As a robot's door opens, a motor arm carries it and your link sets its angle. Datum is the link's fixed pivot, a 6 mm shoulder 5.2 mm long with a flanged bush, 6 x 8 mm, whose flange is 1 mm thick. Angles count from the line to the door's pin, door shut.

The door's pin is a shoulder screw with 4 mm of M4 thread, 135.3 mm away at 0°. Opening swings the link 84.4° toward minus. A fixed rubber stop, 12 mm thick, stands 55 mm out at 13.7° and must end both strokes. Two magnetic switches lie 60 mm out, at 112.8° for shut and 28.4° for open; a 6 x 3 mm magnet must pass them.

Somebody leaning on the door may put 50 N across the pin. The links work indoors, above and below cabins where drinks get spilt. 12,000 a year.

One stop has to end both strokes, so the link gets two limbs: a long one to the door's pin, and a 60 mm tail at 112.8° that carries the magnet. The tail swings to 28.4° when open, and so comes up against the stop's other side.

The stop fixes the widths. Its centre lies 55 x sin 13.7° = 13 mm from the long limb's line, less its own 6 mm radius, so that limb is 14 mm wide. The same sum at 14.7° makes the tail 16 mm.

A thickness of 4 mm holds all the screw's thread, and leaves 0.2 mm of play on the pivot beside the bush's flange. With 50 N at the pin, the door shut and the stop 80 mm nearer the pivot, 4,000 N mm on a 4 x 14 mm section gives 31 MPa. The open door is the harder case: the stop then holds the tail, and all of 50 x 135.3 = 6,765 N mm passes the pivot. Beside the 8 mm hole the 14 mm limb keeps a section modulus of 4 x (14³ - 8³) / (6 x 14) = 106 mm³, which makes 64 MPa. Mild steel yields at about 235 MPa, so 4 mm is enough.

I stamp it from mild steel, ream the bush's 8 mm hole, tap the M4 and plate it with zinc against spills. It is flat, so it serves either hand turned over.

The model, in FreeCAD:

```python
"""Follower link, door shut. The origin is the pivot, half way through the thickness.
PIVOT_AT, TOE_AT and TAIL_ANGLE are given on the robot's axes, where the line to the door's pin
points to 149.8 degrees: add that to the brief's angles."""

import FreeCAD as App
import Part
from FreeCAD import Vector

PIVOT_AT = Vector(168, 82, 0)
TOE_AT = Vector(51, 150, 0)
LINK_T = 4
FOLLOWER_W = 14
TAIL_W = 16
PIN_D = 6
TAIL_L, TAIL_ANGLE = 60, 262.6  # the follower's tail carries the magnet for the end sensors
MAGNET_SEAT = 6.1

BOTTOM = Vector(0, 0, -LINK_T / 2)


def holes(*patterns):
    """Round holes, as (diameter, centres)."""
    return [Part.makeCylinder(d / 2, LINK_T, centre + BOTTOM) for d, centres in patterns for centre in centres]


def about_pivot(radius, angle):
    return PIVOT_AT + App.Rotation(Vector(0, 0, 1), angle).multVec(Vector(radius, 0, 0))


TAIL_AT = about_pivot(TAIL_L, TAIL_ANGLE)


def bar(pin, width):
    """A link from the origin to a pin."""
    along = Vector(pin).normalize() * (width / 2)
    side = Vector(-along.y, along.x, 0)
    start, end = BOTTOM, pin + BOTTOM
    outline = Part.Wire([
        Part.LineSegment(start - side, end - side).toShape(),
        Part.Arc(end - side, end + along, end + side).toShape(),
        Part.LineSegment(end + side, start + side).toShape(),
        Part.Arc(start + side, start - along, start - side).toShape(),
    ])
    return Part.Face(outline).extrude(Vector(0, 0, LINK_T))


toe, tail = TOE_AT - PIVOT_AT, TAIL_AT - PIVOT_AT
link = bar(toe, FOLLOWER_W).fuse(bar(tail, TAIL_W)).removeSplitter()

# the two inner corners where the follower meets its tail
upright = [e for e in link.Edges if e.BoundBox.ZLength > LINK_T / 2]
upright.sort(key=lambda e: e.CenterOfMass.distanceToPoint(toe * 0.1))
link = link.makeFillet(4, upright[:2])

link = link.cut(holes((PIN_D + 2, [Vector(0, 0, 0)]), (4, [toe]), (MAGNET_SEAT, [tail])))

result = link
Part.show(result)
```
